This part closes the opening in a drive wheel's outer face, and carries the magnet by which a standing sensor reads the wheel's angle. It comes off whenever the sensor is changed.

Heights run inward from the outer face.

- Wheel: recess 53.5 across and 3 deep, then a bore 36 across to 7. Three M3 threads on radius 22.3 at 0, 120 and 245 degrees.
- Sensor: a standing board 28.4 across, its face at 7. Screw heads reach out to 5.4 within radius 13.7. The chip's face is at 5.8, on the axis.
- Magnet: 6 across and 2.5 thick; 1 from the chip and on the axis.
- Nothing may stand out of the wheel's face.
- IP54; up to 520 rpm; floor dirt and knocks.
- 6,000 a year.

The magnet must run on the axis, so its pocket and the locating spigot are turned in one chucking. 6061-T6 is non-magnetic and leaves the field to the chip.

The spigot is 35.95 across in the 36 bore. A groove with its floor 0.78 below the bore takes a 34 x 1 O-ring, squeezed by 22%. The seal is radial, so it doesn't depend on how hard the screws are tightened.

The flange is 53 across and 3 thick, and fills the recess flush. Three countersunk holes sink the M3 heads. Their uneven angles let lid and magnet go back one way only, so the magnet's angle to the wheel survives a service.

Inside, the lid is hollowed to radius 15.4 with its floor at 4, which leaves 1.4 to the standing screw heads. The pocket is 6.1 across with its floor at 2.3. The magnet then ends at 4.8, exactly 1 from the chip.

With its screws out the lid still lies flush, with only 0.25 round its rim, and the O-ring grips the bore, so there is nothing to pull it off by. The flange therefore has two M3 threads right through, on radius 22.3 at 90 and 270 degrees. Two of the lid's own screws, turned in there by turns, push on the recess's floor, and the O-ring is out of the bore after 2. Both threads lie outside the O-ring, so they let nothing in.

The part in CadQuery (millimetres):

```python
"""Encoder lid."""

import math

import cadquery as cq

LEAD_IN = 0.5
NOSE = 0.2  # in the corners of bores
JOINT_GROOVE = (0.78, 1.3)
LID_R = 26.5
LID_T = 3
LID_FLOOR = 4
LID_H = 6.5
LID_ROOM_R = 15.4
MOUTH_R = 18
LID_PLAY = 0.05
LID_RING_Z = 4.8
LID_SCREW_R, LID_SCREWS = 22.3, (0, 120, 245)  # uneven, so that lid and magnet go back one way only
LID_HOLE = 3.4
LID_SINK = 6.2
LID_JACK_D, LID_JACKS = 3, (90, 270)  # M3 threads right through, in which the lid's own screws push it off
PILL_Z = 2.3
PILL_HOLE = 6.1

# the underside, seen from below: y runs the other way
UNDERSIDE = cq.Plane(origin=(0, 0, 0), xDir=(1, 0, 0), normal=(0, 0, -1))


def on_circle(radius, bearings):
    """Points on the underside at the given bearings, which count as seen from above."""
    return [(radius * math.cos(math.radians(b)), -radius * math.sin(math.radians(b))) for b in bearings]


spigot = MOUTH_R - LID_PLAY / 2
lid = (
    cq.Workplane("XZ")
    .moveTo(0, 0)
    .lineTo(LID_R, 0)
    .lineTo(LID_R, LID_T - LEAD_IN)
    .lineTo(LID_R - LEAD_IN, LID_T)
    .lineTo(spigot + NOSE, LID_T)
    .tangentArcPoint((-NOSE, NOSE))
    .lineTo(spigot, LID_H - LEAD_IN)
    .lineTo(spigot - LEAD_IN, LID_H)
    .lineTo(LID_ROOM_R, LID_H)
    .lineTo(LID_ROOM_R, LID_FLOOR + NOSE)
    .tangentArcPoint((-NOSE, -NOSE))
    .lineTo(PILL_HOLE / 2, LID_FLOOR)
    .lineTo(PILL_HOLE / 2, PILL_Z)
    .lineTo(0, PILL_Z)
    .close()
    .revolve(360, (0, 0), (0, 1))
)

groove = (
    cq.Workplane("XY", origin=(0, 0, LID_RING_Z - JOINT_GROOVE[1] / 2))
    .circle(MOUTH_R + 1)
    .circle(MOUTH_R - JOINT_GROOVE[0])
    .extrude(JOINT_GROOVE[1])
)
lid = lid.cut(groove)

lid = (
    lid.copyWorkplane(cq.Workplane(UNDERSIDE))
    .pushPoints(on_circle(LID_SCREW_R, LID_SCREWS))
    .cskHole(LID_HOLE, LID_SINK, 90, depth=LID_T + 1)
)
lid = (
    lid.copyWorkplane(cq.Workplane(UNDERSIDE))
    .pushPoints(on_circle(LID_SCREW_R, LID_JACKS))
    .hole(LID_JACK_D)
)

result = lid
```
